In a gas regulator, a coil spring pushes down on a 0.2 mm spring-steel diaphragm through this loose plate, against outlet gas of up to 6 bar below. With the flat diaphragm's upper face as zero, a clamp ring of 21 mm bore reaches up to 2.0 mm; above it the housing is 22.3 mm in bore up to a ledge at 4.4, then 18 mm, and the plate has to stop on the ring after 0.3 mm of downward travel and on the ledge after 0.1 mm upward. The spring, 15 mm outside and 11 inside, gives 143 N at full setting, of which about 10 N go into opening the valve; a leaking valve could put 10 bar under the diaphragm. The spring's upper guide comes down to 15.3 mm, the space is dry, at 5 to 50 °C, and the yearly need is 1,000.

The boss that touches the diaphragm decides how much force the gas has. At 11 across, the effective area is at most π/12 x (21² + 21 x 11 + 11²) = 208 mm², so 6 bar pushes with 125 N and the spring can still open the valve. A 14 mm boss would give 146 N, more than the spring has.

The boss is flat over 7 mm and then curves away on a 32 radius. The diaphragm wraps on that curve at about 190,000 x 0.2 / 64 = 590 MPa, where a square edge would crease it.

A 22 mm disc, 2 thick, makes both stops. Its underside is 0.3 above the ring and its top 0.1 below the ledge. With 10 bar underneath, 208 N bends it between boss and ledge with roughly 35 MPa. A 10.5 spigot, 3 high, centres the spring with 0.25 play a side.

Gas never reaches the plate, so 304 is enough, turned in two chuckings and passivated.

CAD program (CadQuery, mm):

```python
"""Diaphragm plate. It lies on the diaphragm; its rim lands on the ring at full opening, and on the housing's ledge when the outlet is over its setting.

The flat diaphragm's upper face is at Z = 39.2 here, not at zero."""

import math

import cadquery as cq

EDGE = 0.3
REG_H = 39
BOSS_FLAT, BOSS_CROWN = 7, 32  # the diaphragm wraps on this radius
LIFT = 0.25
TIP_GAP = 0.05
FOIL_T = 0.2
REG_RING_H = 2
BOSS_D = 11
DISC_D = 22
DISC_T = 2
DISC_EDGE = 0.15
GUIDE_D = 10.5
GUIDE_H = 3
REG_RING_TOP = REG_H + FOIL_T + REG_RING_H
DIP = TIP_GAP + LIFT
DISC_Z = REG_RING_TOP + DIP

BOSS_Z = REG_H + FOIL_T
DISC_TOP = DISC_Z + DISC_T
GUIDE_TOP = DISC_TOP + GUIDE_H

# Crowns the underside, outside a flat.
crown_rise = BOSS_CROWN - math.sqrt(BOSS_CROWN**2 - ((BOSS_D - BOSS_FLAT) / 2) ** 2)

result = (
    cq.Workplane("XZ")
    .moveTo(0, BOSS_Z)
    .lineTo(BOSS_FLAT / 2, BOSS_Z)
    .tangentArcPoint((BOSS_D / 2, BOSS_Z + crown_rise), relative=False)
    .lineTo(BOSS_D / 2, DISC_Z)
    .lineTo(DISC_D / 2 - DISC_EDGE, DISC_Z)
    .lineTo(DISC_D / 2, DISC_Z + DISC_EDGE)
    .lineTo(DISC_D / 2, DISC_TOP - DISC_EDGE)
    .lineTo(DISC_D / 2 - DISC_EDGE, DISC_TOP)
    .lineTo(GUIDE_D / 2, DISC_TOP)
    .lineTo(GUIDE_D / 2, GUIDE_TOP - EDGE)
    .lineTo(GUIDE_D / 2 - EDGE, GUIDE_TOP)
    .lineTo(0, GUIDE_TOP)
    .close()
    .revolve(360, (0, 0, 0), (0, 1, 0))
)
```
